A robot's forearm has two side plates, 6 mm thick with 72 mm between their middles and edges 33 mm above and below the centre. Only one is bolted to the elbow, so 60 N at the tool twists the pair with 2.2 N m. Design the piece that ties their edges together, used above and below: 100 a year.

Distances are from the elbow axis toward the wrist. At 334 mm it backs a guard that the hand may strike. On the centre line, pillars pass through at 96 and 253 mm, and a circuit board at 173 mm must stay in reach. Lines rise at 112 mm, 9 mm off centre. Near the elbow a belt runs 9 to 19 mm off centre, on one side above and on the other below. Its back is 0.5 mm inside the plates' edges at -36 mm and 1.3 mm at -20 mm.

Closing the section to a box is what stops the twist, and thin sheet is enough. The shear is 2,160 / (2 x 72 x 68) = 0.22 N/mm, or 82 N along the whole edge. I cut it from 2 mm 5052 by laser, flat, with no bend.

Seven M3 screws a side, 60 mm apart, carry some 12 N each and keep the long edges from slipping. The sheet is 370 mm long and 79 mm wide, and its front end stands against the guard.

Three round windows of 50 mm, at 96, 173 and 253 mm, let the pillars and lines through and open the board to a hand. Round holes leave 14.5 mm of sheet beside them and no sharp corners. Half a window in the rear end gives the belt its 1.3 mm. Because it is symmetrical, it serves the belt on either side, and one piece fits above and below.

CAD program (CadQuery, mm):

```python
"""Chord."""

import cadquery as cq

CLEAR = {3: 3.4, 4: 4.5, 5: 5.5, 6: 6.6, 8: 9}
BRACKET_T = 2
SIDE_IN, SIDE_T, SIDE_HALF = 33, 6, 33
WEB_BARS = (96, 173, 253)
WEB_END = 336
CHORD_T, CHORD_W, CHORD_START, CHORD_WINDOW, CHORD_SCREWS = 2, 79, -36, 50, range(-30, 331, 60)
CHORD_HOLES = [(x, a * (SIDE_IN + SIDE_T / 2)) for x in CHORD_SCREWS for a in (-1, 1)]


def make_chord():
    """One above and one below close the side plates to a box from elbow to wrist. The notch in its rear end lets a motor belt in."""
    return (
        cq.Workplane("XY", origin=(0, 0, SIDE_HALF))
        .moveTo(CHORD_START, 0)
        .box(WEB_END - BRACKET_T - CHORD_START, CHORD_W, CHORD_T, centered=(False, True, False))
        .edges("|Z")
        .fillet(2)
        .pushPoints([(x, 0) for x in (CHORD_START, *WEB_BARS)])
        .circle(CHORD_WINDOW / 2)
        .cutBlind(CHORD_T)
        .pushPoints(CHORD_HOLES)
        .circle(CLEAR[3] / 2)
        .cutBlind(CHORD_T)
    )


result = make_chord()
```
